- Joins the claw of a small robot arm to the holder of its elbow servo.
- Datum: the holder's flat mounting face, at the centre of its four M3 holes on a 14 mm circle, two of them in the middle plane.
- The claw stands on a plane square to that face, 22.5 mm above the datum. Its two M3 screws lie 5.5 and 19.5 mm out from the holder's face, on the servo's side, in the middle plane.
- The holder's upper edge lies 4 mm below the claw's plane.
- Load: the stalled elbow presses the finger tips, 114.5 mm above the claw's plane, with 5.8 N forward or back.
- Used indoors; 5,000 a year.

Two flat faces at right angles need one bend. The piece is stamped from 2 mm 5052-H32 sheet in a progressive die and anodised black.

The long leg lies on the holder's face and the short one reaches back over the servo. Only 4 mm is free under the claw's plane; 2 mm of sheet fits and leaves 2 mm above the holder's edge.

The legs are 25 mm wide with round ends. Each has the full pattern of an 8 mm bore and four M3 holes, so the long leg's weakest section is 25 - 8 - 2 × 3.2 = 10.6 mm. There the load gives 5.8 × 137 = 795 N mm and 112 MPa, even without help from the bolted holder. In 1.5 mm sheet it would be 200 MPa, past yield. The inner claw hole lies so near the bend that it is drilled after bending.

The part in FreeCAD (millimetres):

```python
"""L-bracket. The claw's plane is y = 0 and up is -y; the holder's face is z = 2, with its hole centre at y = 22.5 and the servo toward +z."""

import math

import FreeCAD as App
import Part
from FreeCAD import Vector

M3_CLEAR = 3.2
PATTERN_R, PATTERN_BORE = 7, 8
SHEET = 2
BEND_R = 2
ANGLE_W, ANGLE_LONG, ANGLE_SHORT = 25, 35, 27
PATTERN = [(PATTERN_R, 0), (0, PATTERN_R), (-PATTERN_R, 0), (0, -PATTERN_R)]


def horn_holes(x, y):
    """The standard 25T horn pattern about a centre: a bore of 8 and four M3 holes on a circle of 14."""
    circles = [Part.Circle(Vector(x, y, 0), Vector(0, 0, 1), PATTERN_BORE / 2)]
    for dx, dy in PATTERN:
        circles.append(Part.Circle(Vector(x + dx, y + dy, 0), Vector(0, 0, 1), M3_CLEAR / 2))
    return [Part.Wire(circle.toShape()) for circle in circles]


def bent_section(length, height, t=SHEET, r=BEND_R):
    """A sheet lying from y = 0 to length, bent up at y = 0 to the given height."""
    c = r + t  # both bend arcs are centred at y = z = c
    k = math.sqrt(0.5)
    outer = c - c * k
    inner = c - r * k
    edges = [
        Part.LineSegment(Vector(0, 0, height), Vector(0, 0, c)),
        Part.Arc(Vector(0, 0, c), Vector(0, outer, outer), Vector(0, c, 0)),
        Part.LineSegment(Vector(0, c, 0), Vector(0, length, 0)),
        Part.LineSegment(Vector(0, length, 0), Vector(0, length, t)),
        Part.LineSegment(Vector(0, length, t), Vector(0, c, t)),
        Part.Arc(Vector(0, c, t), Vector(0, inner, inner), Vector(0, t, c)),
        Part.LineSegment(Vector(0, t, c), Vector(0, t, height)),
        Part.LineSegment(Vector(0, t, height), Vector(0, 0, height)),
    ]
    return Part.Face(Part.Wire([edge.toShape() for edge in edges]))


def outline(length):
    """A leg's outline in XY, with a round end at y = length and the horn holes about the centre of that end."""
    w = ANGLE_W / 2
    y = length - w
    edges = [
        Part.LineSegment(Vector(-w, -SHEET, 0), Vector(w, -SHEET, 0)),
        Part.LineSegment(Vector(w, -SHEET, 0), Vector(w, y, 0)),
        Part.Arc(Vector(w, y, 0), Vector(0, length, 0), Vector(-w, y, 0)),
        Part.LineSegment(Vector(-w, y, 0), Vector(-w, -SHEET, 0)),
    ]
    border = Part.Wire([edge.toShape() for edge in edges])
    return Part.makeFace([border] + horn_holes(0, y), "Part::FaceMakerBullseye")


# The sheet runs past both ends, which the outlines then trim round
angle = bent_section(ANGLE_LONG + SHEET, ANGLE_SHORT + SHEET)
angle = angle.translated(Vector(-ANGLE_W / 2, 0, 0)).extrude(Vector(ANGLE_W, 0, 0))

long_leg = outline(ANGLE_LONG).translated(Vector(0, 0, -SHEET))
angle = angle.common(long_leg.extrude(Vector(0, 0, ANGLE_SHORT + 3 * SHEET)))

short_leg = outline(ANGLE_SHORT).rotated(Vector(0, 0, 0), Vector(1, 0, 0), 90)
short_leg = short_leg.translated(Vector(0, -SHEET, 0))
angle = angle.common(short_leg.extrude(Vector(0, ANGLE_LONG + 3 * SHEET, 0)))

result = angle.removeSplitter()
Part.show(result)
```
